- Holds the front end of a wheel's swing arm on the base plate of a mobile robot.
- Datum: the arm's middle, on the plate's top face; x points outboard.
- Pivot axis: along x, 24 mm above the plate. The arm swings ±5°.
- Arm: 30 wide, 32 over its bush flanges, rounded to a 10 mm radius about the pivot.
- Pivot: a standard shoulder screw, 10 mm shoulder 40 long, M8 thread, put in from outboard.
- Plate: 6 mm thick, with two 6.6 mm holes at x ±7.
- Loads: the tyre touches the floor 116 mm behind the pivot, 91 below it and 41 outboard. It can be scrubbed sideways with 200 N and driven with 171 N.
- A wall stands 36 mm inboard.
- Needed: 400 a year, for damp floors.

I mill a U-shaped block from aluminium bar, 24 mm wide, with both lugs drilled in line so the screw doesn't bind. The gap is 32.4 mm, which leaves the arm 0.4 mm of side play.

The shoulder screw sets the lugs. Its shoulder seats on the inner lug, so the outer one is 40 − 32.4 = 7.6 mm thick, and the head just meets it without pinching the arm. The inner lug takes the M8 thread and is 14 mm thick.

The floor of the U is 10 mm thick and tapped M6, so screws come up through the plate and no nuts are needed under the arm. It lies 4 mm below the arm's boss. Its corners are rounded to 5.5 mm.

Scrubbing twists the outer lug with 200 × 116 / 43 = 540 N and also pushes it sideways with 200 N. Driving adds 171 × 64 / 43 = 255 N to the twist. Fourteen millimetres above the floor, that bends its foot with about 15 + 12 = 27 MPa, which aluminium carries easily.

The two screws alone don't keep the fork from turning on the plate, though. Scrubbing and driving turn it with 200 × 116 + 171 × 41 = 30,200 N mm, or 30 N m, while the screws, clamping with about 6000 N each, grip with only 2 × 6000 × 0.15 × 7 = 12,600 N mm, or 13 N m. On the screws alone it slips and can turn 2.5° either way in the 6.6 mm holes. So I add two stainless dowel pins, 5 × 14 mm, at x ±18, pressed 8 mm deep into reamed holes in its underside. Even without the screws' grip, the turning loads each with only 30,200 / 36 = 840 N. Driving adds 171 / 2 = 86 N to one of them, and scrubbing pushes it sideways with up to 200 N. Together that is √(926² + 200²) = 950 N, which shears it with 48 MPa.

The pins' other 6 mm go through the plate and end flush with its underside. I ask the plate's designer for two more holes at x ±18, reamed to 5.1 mm and kept free of paint. With both pairs of holes 36 ±0.03 mm apart, the pins drop in, and the fork can turn by only 0.05 / 18, or 0.16°, either way.

The part in build123d (millimetres):

```python
"""Pivot fork. Heights count from the ground, 67 mm below the plate's top face; x points outboard."""

from build123d import *

LOW = (Align.CENTER, Align.CENTER, Align.MIN)
HIGH = (Align.CENTER, Align.CENTER, Align.MAX)
UP = (0, 0, 1)
RIGHT = (1, 0, 0)
SIDES = (-1, 1)
CASTOR_H = 61
PIVOT_Z = 91
FORK_GAP, FORK_IN, FORK_OUT, FORK_L, FORK_FLOOR, FORK_TOP, FORK_SCREW = 16.2, -30.2, 23.8, 24, 77, 103, 7
PIVOT_D = 10
DOWEL_D, DOWEL_X, DOWEL_DEPTH = 5, 18, 10  # the pins go in 8 deep, which leaves room for the reamer's tip
PLATE_Z = CASTOR_H
PLATE_T = 6
PLATE_TOP = PLATE_Z + PLATE_T


def at(origin, z=UP, x=None):
    return Plane(origin, x or ((0, 1, 0) if abs(z[0]) > 0.99 else (1, 0, 0)), z).location


with BuildPart() as fork:
    with BuildSketch(Plane.XZ) as front:
        Polygon((FORK_IN, PLATE_TOP), (FORK_OUT, PLATE_TOP), (FORK_OUT, FORK_TOP), (FORK_GAP, FORK_TOP), (FORK_GAP, FORK_FLOOR), (-FORK_GAP, FORK_FLOOR), (-FORK_GAP, FORK_TOP), (FORK_IN, FORK_TOP), align=None)
        fillet(front.vertices().group_by(Axis.Y)[1], 5.5)
        chamfer(front.vertices().group_by(Axis.Y)[-1], 1)
    extrude(amount=FORK_L / 2, both=True)
    with Locations(at((0, 0, PIVOT_Z), RIGHT)):
        Cylinder(PIVOT_D / 2, 40, align=LOW, mode=Mode.SUBTRACT)
        Cylinder(4, 40, align=HIGH, mode=Mode.SUBTRACT)
    with Locations(*[(s * FORK_SCREW, 0, PLATE_TOP) for s in SIDES]):
        Cylinder(3, FORK_FLOOR - PLATE_TOP, align=LOW, mode=Mode.SUBTRACT)
    with Locations(*[(s * DOWEL_X, 0, PLATE_TOP) for s in SIDES]):  # reamed for a press fit; the pins keep the fork from turning on the plate
        Cylinder(DOWEL_D / 2, DOWEL_DEPTH, align=LOW, mode=Mode.SUBTRACT)

result = fork.part
```
